Track tension on our robot is set by moving one wheel, and this is that wheel's axle. It must slide 8 mm along a slot in a 2 mm aluminium rail and then stay put. The slot is 15.5 x 6 mm with 1.5 mm corner radii. Whoever sets it has one hexagon key and can reach only the back of the rail, where a 12 mm washer spans the slot.

Outward from the rail's outer face, two 624 bearings (bore 4, inner ring 6.9 outside) fill 12.5 to 17.5 and 25.5 to 30.5, with an 8 mm spacer between. Their inner rings need clamping together. The wheel's open back starts at 7 and its face is at 42.

Both runs of a stalled track pull 37 N along the slot, centred 26 mm out. The floor adds 19 N up and 19 N sideways at 39, 30 mm below. Indoor use. 8,000 a year.

With one key and no access from the front, the axle has to stop itself turning. I mill two flats, 5.8 mm apart, on a 7.5 mm tenon that runs in the slot. The tenon is 1.5 mm high in 2 mm sheet, so the washer clamps the rail and not the tenon.

The rest is turned from 12 mm stainless 303. The full bar diameter forms the flange, which bears on 44 mm² of the rail. An M4 screw at 1.5 N m pulls about 1.9 kN, or 43 MPa on the aluminium. Friction of 0.1 on two faces holds 375 N, ten times the track's pull.

A 6.5 mm collar touches only the bearing's inner ring. Floor and track bend the 3.99 mm journal's root by √((19 x 56)² + (37 x 13.5)²) = 1,175 N mm, or 190 MPa; yield is near 240. An M3 stud with a thread relief takes the nut that closes the stack.

CAD program (build123d, mm):

```python
"""Idler axle. It is slid along the rail's slot until the track has no slack, and clamped there from inside with one key."""

import math
from build123d import *

SHEET = 2  # the rail's thickness
DRAFT = 1
LEAD_IN = 0.4  # chamfer where one piece enters another
M3 = 3
M4 = 4
IDLER_SLOT_W = 6
TENON_D, TENON_AF, TENON_H = 7.5, IDLER_SLOT_W - 0.2, SHEET - 0.5  # the idler axle's flats run in that slot, so it can't turn with its screw
HUB_Z0 = 12.5
BEARING_W = 5
SPACER_L = 8
NUT_Z = HUB_Z0 + 2 * BEARING_W + SPACER_L
COLLAR_D = 6.5
COLLAR_L = 1.5
JOURNAL_D = 3.99
M4_CORE, M4_TAP, M4_DRILL, RELIEF_D, RELIEF_W = 3.3, 8.5, 9.6, 2.3, 1.2
AXLE_BODY, JOURNAL_END, AXLE_L = HUB_Z0 - COLLAR_L, NUT_Z - RELIEF_W, NUT_Z + 5.5
FLANGE_D, FLANGE_T, IDLER_BODY_D = 12, 6.5, 8  # idler axle: its flange bears on 44 mm2 of the rail, either side of the slot
HEX_LAND = 0.3
HIGH = (Align.CENTER, Align.CENTER, Align.MAX)


def lean(height, angle=DRAFT):
    """How far a sloping wall moves over that height; here it gives the depth of the drill's point."""
    return height * math.tan(math.radians(angle))


def section(*points):
    """Half section of a round piece, from (radius, z) corners; a third number rounds that corner."""
    with BuildSketch(Plane.XZ) as half:
        Polygon(*[point[:2] for point in points], align=None)
        for r, z, radius in (point for point in points if len(point) == 3):
            fillet(half.vertices().sort_by_distance((r, z, 0))[0], radius)
    return half.sketch


def m4_hole(mouth, way=1):
    """Half section of a blind M4 hole that begins at that z."""
    r, core, lead = M4 / 2, M4_CORE / 2, LEAD_IN / 2
    corners = [(0, 0), (r + lead, 0), (r, lead), (r, M4_TAP), (core, M4_TAP), (core, M4_DRILL), (0, M4_DRILL + lean(core, 31))]
    return section(*[(u, mouth + way * depth) for u, depth in corners])


def stud_profile():
    """Radius and z of the wheel's end, from the tip of the M3 stud to the foot of the collar."""
    stud, journal, collar = M3 / 2, JOURNAL_D / 2, COLLAR_D / 2
    return [(stud - LEAD_IN, AXLE_L), (stud, AXLE_L - LEAD_IN), (stud, JOURNAL_END), (journal, JOURNAL_END - journal + stud),
            (journal, HUB_Z0), (collar, HUB_Z0), (collar, AXLE_BODY)]


def thread_relief():
    return section((RELIEF_D / 2, JOURNAL_END), (M3, JOURNAL_END), (M3, NUT_Z), (RELIEF_D / 2, NUT_Z))


def idler_axle_ends():
    """Radius and z of the stud's end and of the tenon's, each from its face to the rim of the flange."""
    body, flange, tenon, c = IDLER_BODY_D / 2, FLANGE_D / 2, TENON_D / 2, HEX_LAND
    return ([*stud_profile(), (body - c, AXLE_BODY), (body, AXLE_BODY - c), (body, FLANGE_T), (flange - c, FLANGE_T), (flange, FLANGE_T - c)],
            [(tenon - c, -TENON_H), (tenon, c - TENON_H), (tenon, 0), (flange, 0)])


stud, root = idler_axle_ends()
with BuildPart() as axle:
    revolve(section((0, -TENON_H), (0, AXLE_L), *stud, *root[::-1]))
    revolve(thread_relief(), mode=Mode.SUBTRACT)
    revolve(m4_hole(-TENON_H), mode=Mode.SUBTRACT)
    with GridLocations(0, 2 * TENON_AF, 1, 2):  # flats
        Box(FLANGE_D, TENON_AF, TENON_H, align=HIGH, mode=Mode.SUBTRACT)

result = axle.part
```
